- Sections are pushed through this blade, and a moving blade behind it comes down to shear them. Scaly stock: angle 75 × 75 × 8; channels 100 × 50 and 75 × 40.
- Datum: middle of the window's sill, seen from the front.
- Window in the frame: 320 wide, 250 high; corners R25 below, R10 above.
- Depth: 32.75 from the moving blade to the clamp bars. This includes a 1.52 shim and a cutting gap of 0.2. The bars lap the window by 12 at the sides and 11 at the sill.
- Moving blade's openings, all legs at 45°: angle's heel 16 left, 156 up, legs rising. Middle of the backs of the channels' webs: 71 left, 78 up for the 100; 48 right, 93 up for the 75. Both open up to the right.
- Load: (75 + 67) × 8 × 360 = 409 kN if cut at once. The moving blade's rake should bring it to 250, to be tested.
- It comes out forward for regrinding. 200 a year.

One plate fills the window, so the sill carries the cut: 250,000 / (268 × 30.2) = 31 N/mm², as the blade stands 0.8 mm out behind the frame plate. Depth less shim and gap leaves 31.03 mm of thickness.

- **Fit:** 0.05 mm at each side and 0.1 mm at the top. The lower corners have R26, so the blade sits on the sill and not in the window's R25.
- **Openings:** 11 mm wide for the angle's legs and the channels' webs, with 1.5 mm beside each channel. Inner corners of R9 clear the sections' rolled roots. The edges have no rake here, as the moving blade has it.
- **Way out:** two M8 threads, 16 mm deep, in the front face, 148 mm to each side of the middle and 114 above the sill. With the bars off, they take screws to draw the blade out. A recess for a bar wouldn't do: the moving blade and its slide stand 0.2 mm behind, so the bar would find nothing to pull on.
- **Hold:** the bars alone wouldn't keep the blade from sliding back by those 0.2 mm and closing the cutting gap. So sunk M8 × 40 screws through the side bars and the shim hold it forward by the same threads. They reach 40 - 25.4 - 1.52 = 13 mm into the blade. The bars' designer is asked to let the side bars lap the window by 28 mm instead of 12, and to countersink them so that the heads lie under the face, where the hold-down slides. The shim's designer is asked for two 9 mm holes. The model below doesn't show bars or shim.

D2 holds an edge against scale. The outline is milled and the threads are tapped, then the blade is hardened and ground. The openings are wire cut last, so that distortion from hardening can't shift them against the moving blade's.

The part in CadQuery (millimetres):

```python
"""Fixed section blade, seen from the front.

x = 0 is the window's middle and z = 0 the cutting face, toward the moving blade.
y counts from the floor: the window's sill is at y = 586.
"""

import cadquery as cq


def mirrored(side):
    """The corners of an outline about x = 0, from those of its right side."""
    return side + [(-x, *rest) for x, *rest in reversed(side)]


T32 = 31.75
INNER = 26  # half the gap between the plates
FACE = INNER + T32
SLIDE_T = 50
SLIDE_FACE = SLIDE_T / 2
BLADE_GAP = 0.2
KNIFE_Y = SLIDE_FACE + BLADE_GAP
SECTION_HALF, SECTION_SILL, SECTION_LINTEL, SECTION_CORNER = 160, 586, 836, 10
SILL_CORNER = 25  # the window's loaded corners
SECTION_SHIM_T = 1.52
ANGLE_HEEL, ANGLE_LEG = (-16, 742), 80  # takes angle to 75 x 75 x 8
CHANNELS = [((-71, 664), 100, 50), ((48, 679), 75, 40)]  # middle of the web's back, height, flange
BLADE_SLOTS = (11, 1.5, 1)
BLADE_THREADS = [(-148, SECTION_SILL + 114), (148, SECTION_SILL + 114)]
M8 = [(8, 16), (6.8, 19.75)]  # diameter and depth of the thread, then of its tap drill
FLANGE_ROOM, TONGUE_R, HEEL_RELIEF = 11, 9, 0.4  # clear of the flanges and roots of DIN 1026 channel and EN 10056 angle; corner radii that a heel stands back


def outline(points):
    """A sketch through corners (x, y) or (x, y, radius)."""
    corners = [p[:2] for p in points]
    sketch = cq.Sketch().polygon(corners + corners[:1])
    for x, y, radius in (p for p in points if len(p) == 3):
        sketch = sketch.reset().vertices(cq.NearestToPointSelector((x, y, 0))).fillet(radius)
    return sketch.reset()


def section_slots(width, room, corner):
    """Openings for one angle and two channels, all with their legs at 45 degrees to the stroke:
    origin, rotation and corners (x, y, radius) of each."""
    back = -HEEL_RELIEF * corner
    tongue = back + width
    shapes = [(ANGLE_HEEL, 45, [(back, back, corner), (ANGLE_LEG, back, corner), (ANGLE_LEG, tongue, corner), (tongue, tongue, TONGUE_R),
                                (tongue, ANGLE_LEG, corner), (back, ANGLE_LEG, corner)])]
    for at, height, flange in CHANNELS:
        outer, inner, tip = height / 2 + room, height / 2 - FLANGE_ROOM, flange + 2 + room
        shapes.append((at, -45, [(outer, back, corner), (outer, tip, corner), (inner, tip, corner), (inner, tongue, TONGUE_R),
                                 (-inner, tongue, TONGUE_R), (-inner, tip, corner), (-outer, tip, corner), (-outer, back, corner)]))
    return shapes


def in_section_window(half, top):
    """A sketch that stands on the window's sill, with its corners cut clear of the window's."""
    return outline(mirrored([(half, SECTION_SILL, SILL_CORNER + 1), (half, top - SECTION_CORNER), (half - SECTION_CORNER, top)]))


thickness = FACE - SECTION_SHIM_T - KNIFE_Y
blade = cq.Workplane("XY").placeSketch(in_section_window(SECTION_HALF - 0.05, SECTION_LINTEL - 0.1)).extrude(thickness)

# blind threads in the front face: they hold the blade to the side bars, and draw it out
for diameter, depth in M8:
    holes = cq.Workplane("XY", origin=(0, 0, thickness - depth)).pushPoints(BLADE_THREADS).circle(diameter / 2).extrude(depth)
    blade = blade.cut(holes)

for at, angle, corners in section_slots(*BLADE_SLOTS):
    slot = (
        cq.Workplane("XY", origin=(*at, 0))
        .transformed(rotate=(0, 0, angle))
        .placeSketch(outline(corners))
        .extrude(thickness)
    )
    blade = blade.cut(slot)

result = blade
```
